- Job: the main block of the bracket that joins a robotic thumb to its rotation drive.
- Datum: rotation axis (z) at the drive's mid-height; x outward to the thumb, y across.
- Rotation drive: body 11 mm high round the shaft, reaching 5.6 mm from the axis toward the thumb; its screw lands, at y = 6.4 to 9.6, are 11.4 mm high. Its shaft ends, 4 mm with flats 2.96 apart that face ±y, stand out above and below from z = ±5.7 to ±7.7.
- Drive's holder: its walls stand on the +y side of the shaft ends, from z = ±5.7 to ±7.7. They keep 5.8 mm from the axis, and end toward the thumb at x = 4.4, where they begin at y = 5. The bracket turns up to 65.3° away from them, toward -y.
- Lower bracket piece: joins at z = -5.7, with holes for M1.6 screws at x = 8.5, y = ±5.5.
- Side plates: inner faces at y = ±9.2, with M2 holes at x = 11.8, z = -1.1. They carry the thumb's base axis at x = 18.7, z = 5.5, round which a 5.6 mm radius barrel turns.
- Thumb's cable: runs outward above the upper shaft end, in a 2 mm sleeve.
- Load: 53 N sideways and 0.45 N·m at the upper shaft end.
- One per hand, 300 a year.

Shaft ends stand out above and below the drive, so a one-piece bracket could not be put on. This block therefore carries only the upper cheek and ends at z = -5.7, where the lower piece closes the bracket.

The cheek is 2.1 mm thick. Its round end and the step in its +y edge keep 0.2 mm from the holder's walls. With 0.45 N·m on the shaft's flats, the edge pressure is 3 × 450 / (2 × 2 × 1.345²) = 187 MPa, so the block is 7075-T6. It is milled from below and above; the M2 holes are drilled from the two sides, and the eye for the cable's sleeve from the outer end.

A web 11.2 mm wide and 2.1 mm thick joins cheek and block, 0.4 mm clear of the drive's body. The block is 18.4 mm wide to fill the space between the side plates, with M2 threads 5.5 mm deep. Its upper outer corner is bevelled and stays 6.9 mm from the thumb's base axis, 1.3 mm clear of the barrel.

On the cheek stands a 2 mm thick lug with a 2.05 mm eye, which holds the cable's sleeve.

CAD program (CadQuery, mm):

```python
"""Thumb fork. The bracket's block with the upper cheek of the rotation hinge; y = 0 is the thumb's middle plane.

The rotation axis stands at x = 29.5, and the drive's mid-height is at z = 37.5.
"""

import cadquery as cq

THUMB_X = 29.5
THUMB_Z = 37.5
GAP_HALF = 5.7  # from the drive's mid-height to each cheek
SOCKET_FLATS = 3
LOBE_R = 5.6
LOBE_HALF = 7.8
CHEEK_FOOT = 4.6
SOCKET, SOCKET_RELIEF = (SOCKET_FLATS, 4.04, 0.8), 1.35  # takes a shaft end; its corners are run on to here, past the edges of the flats
LOBE_BLEND = [(3.45, CHEEK_FOOT, 0.8), (4.5, 3.15), (0, 2)]
BRACKET_HALF = 9.2
FORK_TOP = THUMB_Z + LOBE_HALF
FORK_SEAT = THUMB_Z - GAP_HALF
FORK_BLOCK = [(35.5, FORK_SEAT), (43.8, FORK_SEAT), (43.8, 37.6), (40.5, 41), (35.5, 41)]
FORK_WEB = 37.6
SLEEVES = {"Leg": (2, 3), "Fork": (1.5, 2)}
SLEEVE_PLAY = 0.05
FORK_LUG, FORK_EYE = (31.7, 33.7, 3, 2.8), (SLEEVES["Fork"][1] + SLEEVE_PLAY, FORK_TOP + 1.1)  # x from, to, half width, height; its eye and z
CHEEK_SCREW = (41.3, 36.4)
FOOT_SCREWS = [(38, -5.5), (38, 5.5)]


def shaft_socket(plane, depth):
    """The hole for a shaft end with two flats."""
    flats, length, corner = SOCKET
    pitch = flats - 2 * corner
    socket = cq.Workplane(plane).rect(length, pitch).extrude(depth)
    for y in (-pitch / 2, pitch / 2):
        slot = cq.Workplane(plane).center(0, y).slot2D(2 * SOCKET_RELIEF + 2 * corner, 2 * corner).extrude(depth)
        socket = socket.union(slot)
    return socket


def fork_lobe(z, height):
    """A cheek on the rotation shaft, reaching out to the bracket."""
    plane = cq.Plane(origin=(THUMB_X, 0, z))
    reach = FORK_WEB - THUMB_X
    blend_y, blend_x, blend_r = LOBE_BLEND[0]
    corners = [(0, -LOBE_R), (reach, -LOBE_R), (reach, LOBE_R), (CHEEK_FOOT, LOBE_R)]
    corners += [(c[1], c[0]) for c in LOBE_BLEND]
    return (
        cq.Workplane(plane)
        .polyline(corners)
        .close()
        .extrude(height)
        .edges("|Z")
        .edges(cq.selectors.NearestToPointSelector((THUMB_X + blend_x, blend_y, z + height / 2)))
        .fillet(blend_r)
        .union(cq.Workplane(plane).circle(LOBE_R).extrude(height))
        .cut(shaft_socket(plane, height))
    )


fork = cq.Workplane("XZ").polyline(FORK_BLOCK).close().extrude(BRACKET_HALF, both=True)

web = (
    cq.Workplane("XZ")
    .moveTo(FORK_BLOCK[0][0], FORK_SEAT)
    .rect(FORK_WEB - FORK_BLOCK[0][0], FORK_TOP - FORK_SEAT, centered=False)
    .extrude(LOBE_R, both=True)
)
fork = fork.union(web).union(fork_lobe(THUMB_Z + GAP_HALF, LOBE_HALF - GAP_HALF))

x0, x1, half_width, lug_height = FORK_LUG
lug = (
    cq.Workplane("XY", origin=((x0 + x1) / 2, 0, FORK_TOP))
    .rect(x1 - x0, 2 * half_width)
    .extrude(lug_height)
    .edges("|Z")
    .fillet(0.5)
)
fork = fork.union(lug)

eye = cq.Workplane("YZ", origin=(x0, 0, FORK_EYE[1])).circle(FORK_EYE[0] / 2).extrude(4)
fork = fork.cut(eye)
for s in (1, -1):
    screw = cq.Workplane("XZ", origin=(0, s * BRACKET_HALF, 0)).pushPoints([CHEEK_SCREW]).circle(2 / 2).extrude(s * 5.5)
    fork = fork.cut(screw)
feet = cq.Workplane("XY", origin=(0, 0, FORK_SEAT)).pushPoints(FOOT_SCREWS).circle(1.6 / 2).extrude(4.6)
fork = fork.cut(feet)

result = fork
```
